The palm half of a toy robot's left hand closes on the back half and holds wrist, fingers and thumb. From the wrist end of the hand, on its axis: the forearm's journal is 8.9 mm across and 4 mm long, with an 11.4 mm flange inside the hand. A groove in the journal, 6.7 mm across at its root, holds a rubber ring of 1.5 mm cord, which rubs in the hand's bore and keeps the wrist's setting. The back half has a post 14.4 mm down with a 4.2 mm spigot, a 1.95 mm pilot hole for a 2.3 mm tapping screw and a rubber ring of 1.5 mm cord lying in the seam plane. The four fingers are one block, 22.4 mm wide and 4.6 mm thick, with 2.8 mm pins in the seam plane 20 mm down; they must stop after closing 25 degrees. The thumb's root is 6 x 4.4 mm, centred 10.4 mm to the side and 5.8 mm down. A child may pull the hand with 20 N. Make 100,000 a year.

Wrist and knuckles lie in the seam, so they can be laid in and shut. That suits a moulded ABS shell with 1.5 mm walls.

At the wrist a thick collar forms half of a 9.1 mm bore. That leaves 1.2 mm for the journal's ring and squeezes its cord by a fifth. The flange bears on its inner face and takes the pull over a ring 1.15 mm wide. At the knuckles two cheeks carry half of each 3 mm eye, 23.3 mm apart at the seam, and the palm's lip between them stops the fingers at 25 degrees.

The screw boss ends 0.75 mm short of the seam, which leaves half the cord's thickness for the friction ring. Its socket takes the spigot, and the screw head sinks into a well on the palm side.

The thumb is cemented from outside into a pocket whose floor lies 2.5 mm from the seam. The pocket is open at the hand's side edge. A dimple in the floor clears the gate scar on the thumb's root.

The model, in build123d:

```python
"""Palm left."""

import math
from bisect import bisect
from functools import cache
from itertools import accumulate
from typing import NamedTuple
from build123d import *

class Skin(NamedTuple):
    """A sculpted body, parted at Z = 0. rows: (place, from, to, height above, height below). shapes: the corners of the
    section above and below, as shares of width and height. start, end: (depth, in from, in to, down) rounds that end."""

    rows: tuple
    shapes: tuple
    start: tuple
    end: tuple
    blend: float = 0
    along: str = "Y"


def both(*half):
    """An outline that is symmetric about X = 0, from its right half."""
    return (*half, *((-p[0], *p[1:]) for p in reversed(half) if p[0]))


def polar(r, angle, about=(0, 0)):
    return about[0] + r * math.cos(math.radians(angle)), about[1] + r * math.sin(math.radians(angle))


def tan(angle):
    return math.tan(math.radians(angle))


WALL, RIB = 1.5, 1.2
SKIN_DRAFT, END_DRAFT, RIB_DRAFT, SHUT_OFF = 2, 1.2, 0.75, 3
DEEP = 32  # further from the parting than any wall
FACETED = ((0, 0.66), (0.17, 1), (0.83, 1), (1, 0.66))
SQUARE = ((0, 0.8), (0.1, 1), (0.9, 1), (1, 0.8))
CLEAR_D = 2.5
WELL_D = 4.8
POST_D = 4.8
BOSS_D = 7
SOCKET_D = 4.35
SPIGOT, SEAT = 0.8, 2.3
RING_CORD = 1.5
SWIVEL_BORE = 9.1
COLLAR = 3.6


def heading(a, b):
    return math.degrees(math.atan2(b[1] - a[1], b[0] - a[0]))


HAND = Skin(((-23.5, -13, 13, 9, 5.8), (-14, -13.2, 13.2, 11, 6.2), (-6, -13, 13, 10.4, 7.6), (0, -12, 12, 8.4, 7.6)),
            (FACETED, SQUARE), (2, 1, 1, 1.2), (2, 1.8, 1.8, 1.2), 1.3)
HAND_SCREW = (0, -14.4)
KNUCKLE_Y, KNUCKLE_D, FINGER_PITCH, FINGER_THICK, FINGER_OPEN, FINGER_SHUT = -20, 3, 5.6, 4.6, 20, 25
FINGER_LINE = ((0.3, 0), (2.6, -0.4), (6.5, -1), (11.2, 3.5), (12, 10), (10.8, 15.8), (10.5, 17))  # along the hand, and toward the palm
THUMB_X, THUMB_Y, THUMB_FLOOR, THUMB_W, THUMB_THICK = -10.4, -5.8, 2.5, 6, 4.4


def eased(rows, column, place):
    """The value of a column at a place, on a smooth curve through the rows that never overshoots them."""
    xs, ys = [r[0] for r in rows], [r[column] for r in rows]
    rates = [(d - c) / (b - a) for a, b, c, d in zip(xs, xs[1:], ys, ys[1:])]
    slopes = [rates[0], *(2 * p * q / (p + q) if p * q > 0 else 0 for p, q in zip(rates, rates[1:])), rates[-1]]
    if not xs[0] < place < xs[-1]:
        k = 0 if place <= xs[0] else -1
        return ys[k] + slopes[k] * (place - xs[k])
    k = bisect(xs, place) - 1
    h = xs[k + 1] - xs[k]
    t = (place - xs[k]) / h
    return (1 + 2 * t) * (1 - t) ** 2 * ys[k] + t * (1 - t) ** 2 * h * slopes[k] + t * t * (3 - 2 * t) * ys[k + 1] + t * t * (t - 1) * h * slopes[k + 1]


def stations(skin, side, inset):
    """(place, from, to, height) of the sections of a skin that is set in by inset: close together where it bends."""
    first, last, tip = skin.rows[0][0] + inset, skin.rows[-1][0] - inset, math.radians(20)
    ends = [[max(v - inset, 0.45 * v) if v > 0.5 else v for v in end] for end in (skin.start, skin.end)]
    fine = []
    for k in range(601):
        place = first + (last - first) * (1 - math.cos(math.pi * k / 600)) / 2
        row = [place]
        for i, (column, way) in enumerate(((1, 1), (2, -1), (3 if side > 0 else 4, -1))):
            slope = (eased(skin.rows, column, place + 1.5) - eased(skin.rows, column, place - 1.5)) / 3
            cut = inset * math.hypot(1, slope)
            for end, run in zip(ends, (place - first, last - place)):
                if run < end[0]:
                    cut += end[i + 1] * (1 - math.sqrt(1 - (math.cos(tip) * (1 - run / end[0])) ** 2)) / (1 - math.sin(tip))
            row.append(eased(skin.rows, column, place) + way * cut)
        fine.append(row)
    steps = [math.hypot(b[0] - a[0], max(abs(v - u) for u, v in zip(a[1:], b[1:]))) for a, b in zip(fine, fine[1:])]
    ways = [[math.atan2(v - u, b[0] - a[0]) for u, v in zip(a[1:], b[1:])] for a, b in zip(fine, fine[1:])]
    bends = [0, *(max(abs(v - u) for u, v in zip(a, b)) for a, b in zip(ways, ways[1:]))]
    run = [0, *accumulate(step + 11 * bend for step, bend in zip(steps, bends))]
    count = min(max(round(run[-1] / 3.5), 12), 36)
    return [fine[min(bisect(run, run[-1] * k / count - 1e-9), 600)] for k in range(count + 1)]


@cache
def body(skin, side, inset=0):
    """The half of a skin on that side of the parting, drafted all round. It runs on a little past the parting."""
    rows, past, sections = stations(skin, side, inset), 1.5 + inset / 4, []
    for place, a, b, high in rows:
        shares = ((0, -past / high), *skin.shapes[side < 0], (1, -past / high))
        corners = [Vector(a + u * (b - a) + (1 - 2 * u) * w * high * tan(SKIN_DRAFT), w * high) for u, w in shares]
        poles = [corners[0]]
        for p, q in zip(corners, corners[1:]):
            if skin.blend:
                near = 0.33 * math.tanh(2 * skin.blend / (q - p).length / 0.33)
                poles += [p + (q - p) * near, q + (p - q) * near]
            poles.append(q)
        lean = tan(END_DRAFT) * (1 - 2 * (place - rows[0][0]) / (rows[-1][0] - rows[0][0])) ** 3
        points = [(p.X, place + lean * p.Y, side * p.Y) if skin.along == "Y" else (place + lean * p.Y, p.X, side * p.Y) for p in poles]
        knots = [0, 0, *range(len(points) - 1), len(points) - 2, len(points) - 2]
        sections.append(Wire([Edge.make_bspline(points, knots, 2), Edge.make_line(points[-1], points[0])]))
    return Solid.make_loft(sections)


def outline(points, z=0, grow=0, radius=0):
    """A closed wire through corners (x, y) or (x, y, radius), grown all round by grow."""
    turn = math.copysign(1, sum(p[0] * q[1] - q[0] * p[1] for p, q in zip(points, (*points[1:], points[0]))))
    marks = []
    for before, here, after in zip((points[-1], *points), points, (*points[1:], points[0])):
        corner = Vector(here[0], here[1], z)
        u, v = (corner - Vector(before[0], before[1], z)).normalized(), (Vector(after[0], after[1], z) - corner).normalized()
        bend = math.atan2(u.cross(v).Z, u.dot(v))
        out = Vector(u.Y + v.Y, -u.X - v.X).normalized() * turn
        corner += out * (grow / math.cos(bend / 2))
        r, convex = here[2] if len(here) > 2 else radius, math.copysign(1, bend * turn)
        if r:
            r = max(r + grow * convex, 0.15)
            leg = r * abs(math.tan(bend / 2))
            marks.append((corner - u * leg, corner - out * (convex * r * (1 / math.cos(bend / 2) - 1)), corner + v * leg))
        else:
            marks.append((corner,))
    edges = []
    for mark, following in zip(marks, marks[1:] + marks[:1]):
        edges += [Edge.make_three_point_arc(*mark)] if len(mark) > 1 else []
        edges.append(Edge.make_line(mark[-1], following[0]))
    return Wire(edges)


def tiers(points, levels, radius=0):
    """An outline lofted through levels (z, grow)."""
    return Solid.make_loft([outline(points, z, grow, radius) for z, grow in levels], ruled=True)


def prism(points, z0, z1, taper=0, grow=0, radius=0):
    """An outline at z0, drawn out to z1; it grows that way by taper degrees."""
    if taper:
        return tiers(points, ((z0, grow), (z1, grow + abs(z1 - z0) * tan(taper))), radius)
    return Solid.extrude(Face(outline(points, z0, grow, radius)), (0, 0, z1 - z0))


def block(x0, x1, y0, y1, z0, z1, taper=0, grow=0, radius=0):
    return prism(((x0, y0), (x1, y0), (x1, y1), (x0, y1)), z0, z1, taper, grow, radius)


def turned(profile, at=Plane.XY, angle=360):
    """A profile (radius, z) revolved about a plane's z axis."""
    return at * Solid.revolve(Face(Wire.make_polygon([(r, 0, z) for r, z in profile])), angle, Axis.Z)


def post(at, z0, z1, d, taper=0):
    """A round post, d across at z0; it grows toward z1 by taper degrees."""
    return turned(((0, z0), (d / 2, z0), (d / 2 + abs(z1 - z0) * tan(taper), z1), (0, z1)), Plane((*at, 0)))


def lying(at, angle):
    """The plane of a turned feature whose axis lies in the parting."""
    return Plane((*at, 0), (0, 0, 1), (*polar(1, angle), 0))


def bar(at, angle, start, end, d):
    return turned(((0, start), (d / 2, start), (d / 2, end), (0, end)), lying(at, angle))


def rib(x0, x1, y0, y1, side, tip=-0.5):
    """A drafted rib that stands on the wall and ends at tip, measured from the parting."""
    return block(x0, x1, y0, y1, side * tip, side * DEEP, RIB_DRAFT)


def hollow(rooms, ribs, side):
    """Takes the room out of the shell in hand, leaves its ribs and bosses standing, and trims it at the parting."""
    room = rooms[0].fuse(*rooms[1:]) if rooms[1:] else rooms[0]
    add(room.cut(*ribs) if ribs else room, mode=Mode.SUBTRACT, clean=False)
    add(block(-300, 300, -300, 300, 0, -side * DEEP), mode=Mode.SUBTRACT, clean=False)


def posts(places, side, tip=-0.5, d=POST_D):
    return [post(at, side * tip, side * DEEP, d, RIB_DRAFT) for at in places]


def bosses(places, side, tip=-0.5):
    return posts(places, side, tip, BOSS_D)


def wells(places, side, face=0):
    """Socket, screw hole and the well for the head, in bosses that begin at face."""
    shape = ((0, -0.2), (SOCKET_D / 2, -0.2), (SOCKET_D / 2, SPIGOT + 0.1), (CLEAR_D / 2, SPIGOT + 0.1), (CLEAR_D / 2, SEAT), (WELL_D / 2, SEAT), (WELL_D / 2 + DEEP * tan(RIB_DRAFT), DEEP), (0, DEEP))
    return [turned([(r, side * (face + z)) for r, z in shape], Plane((*at, 0))) for at in places]


def collar(top, side):
    """The thick wall that a journal runs in."""
    return rib(-14, 14, top - COLLAR + 0.05, top + 2, side)


def hand_openings(grow=0):
    """The wrist's bore, the eyes that the knuckle pins turn in, and the mouth whose lips stop the fingers."""
    lean, half, wide = heading(*FINGER_LINE[1:3]), FINGER_THICK / 2 + 0.05 + grow, 2 * FINGER_PITCH + 0.1 + grow
    back, palm = lean - FINGER_OPEN, lean + FINGER_SHUT
    mouth = (polar(half, back - 90), polar(7, back, polar(half, back - 90)), polar(7, palm, polar(half, palm + 90)), polar(half, palm + 90), (-2.5, half), (-2.5, -half))
    across = Plane((0, KNUCKLE_Y, 0), (0, -1, 0), (1, 0, 0))
    cheeks = Plane.XZ * prism(both((wide, -7), (wide + 7 * tan(SHUT_OFF), 0), (wide, 7)), 0, DEEP)
    return [bar((0, 0), -90, -2, COLLAR + 0.5, SWIVEL_BORE + 2 * grow), bar((0, KNUCKLE_Y), 0, -15, 15, KNUCKLE_D + 2 * grow), (across * prism(mouth, -15, 15)) & cheeks]


def thumb_seat(grow=0):
    """A dimple in its floor takes the gate scar of the thumb."""
    seat = block(-DEEP, THUMB_X + THUMB_W / 2, THUMB_Y - THUMB_THICK / 2, THUMB_Y + THUMB_THICK / 2, grow + 0.05 - THUMB_FLOOR, -DEEP, RIB_DRAFT, 0.12 + grow)
    return seat.fuse(post((THUMB_X, THUMB_Y), grow + 0.55 - THUMB_FLOOR, -THUMB_FLOOR - 1, 2.6 + 2 * grow, SHUT_OFF))


with BuildPart() as part:
    add(body(HAND, -1))
    pad = rib(-15, THUMB_X + THUMB_W / 2 + RIB, THUMB_Y - THUMB_THICK / 2 - RIB, -1, -1, THUMB_FLOOR - WALL)
    hollow([body(HAND, -1, WALL)], [collar(0, -1), pad, *bosses([HAND_SCREW], -1, RING_CORD / 2)], -1)
    for opening in (*hand_openings(), *wells([HAND_SCREW], -1, RING_CORD / 2), thumb_seat()):
        add(opening, mode=Mode.SUBTRACT, clean=False)

result = part.part
```
